Each of the ten RF amplifier modules in a water-cooled 5 kW generator needs a base that takes its transistor's heat, and up to 25 A of DC return, into an aluminium cold plate. From the module's centre, the plate has M4 threads at (±30, ±22) mm, and the 120 x 56 mm board, notched 10 mm wide over those threads, lies 10 mm above the plate with 3.2 mm holes at (±54, ±22); the transistor stands crosswise at x = -12, its flange 10.2 x 41.2 mm, its screw holes 35.6 mm apart and its leads 2.1 mm above its underside, to land on top of the 1.6 mm board. A 4 mm pin at 48 V reaches 0.9 mm below the board at (0, 21), a transistor loses about 410 W, modules repeat every 60 mm, and 6,000 bases are needed a year.

The heat enters through a small flange: 410 W over 10.2 x 41.2 mm is 1.0 W/mm². Through the 9.5 mm under the transistor, with no sideways spread counted, that costs about 24 K in copper and 55 K in aluminium. I therefore mill the base from copper bar, 120 x 56 x 10 mm, and plate it with 5 µm of nickel because it lies on aluminium.

A slot 11 mm wide and 0.5 mm deep sinks the transistor, so its leads lie level with the board's top: 2.1 - 0.5 = 1.6 mm. It runs right across, so the cutter passes straight through.

Four 4.5 mm holes take the M4 screws. The screws bear on the copper through the board's notches, so the clamping force does not pass through laminate. The transistor and board screws go into M3 threads in the copper. A recess 12 mm wide and 3 mm deep leaves 2.1 mm below the 48 V pin and 4 mm around it.

The part in OpenSCAD (millimetres):

```openscad
// Heat spreader.

$fn = 96;

CLEAR_4 = 4.5;
MODULE_L = 120;
MODULE_W = 56;
SPREADER_T = 10;
MODULE_HOLES = [60, 44];
BOARD_HOLES = [108, 44];
// SOT539 flange
FET_X = -12;
FET_HOLES = 35.6;
FET_SLOT = [11, 0.5];
POST_Y = 21;
POST_RELIEF = [12, 3];

eps = 0.01;

// The corners of a rectangle, or a pair if one side is 0.
module grid(dx, dy) {
    for (x = dx == 0 ? [0] : [-dx / 2, dx / 2], y = dy == 0 ? [0] : [-dy / 2, dy / 2])
        translate([x, y, 0]) children();
}

// A hole down from the top face.
module hole(d, depth) {
    translate([0, 0, -depth]) cylinder(d = d, h = depth + eps);
}

module heat_spreader() {
    difference() {
        translate([-MODULE_L / 2, -MODULE_W / 2, -SPREADER_T])
            cube([MODULE_L, MODULE_W, SPREADER_T]);

        translate([FET_X, 0, 0])
            cube([FET_SLOT[0], MODULE_W + 2 * eps, 2 * FET_SLOT[1]], center = true);

        translate([FET_X, 0, 0]) grid(0, FET_HOLES) hole(3, SPREADER_T + eps);
        grid(BOARD_HOLES[0], BOARD_HOLES[1]) hole(3, SPREADER_T + eps);
        grid(MODULE_HOLES[0], MODULE_HOLES[1]) hole(CLEAR_4, SPREADER_T + eps);
        translate([0, POST_Y, 0]) hole(POST_RELIEF[0], POST_RELIEF[1]);
    }
}

heat_spreader();
```
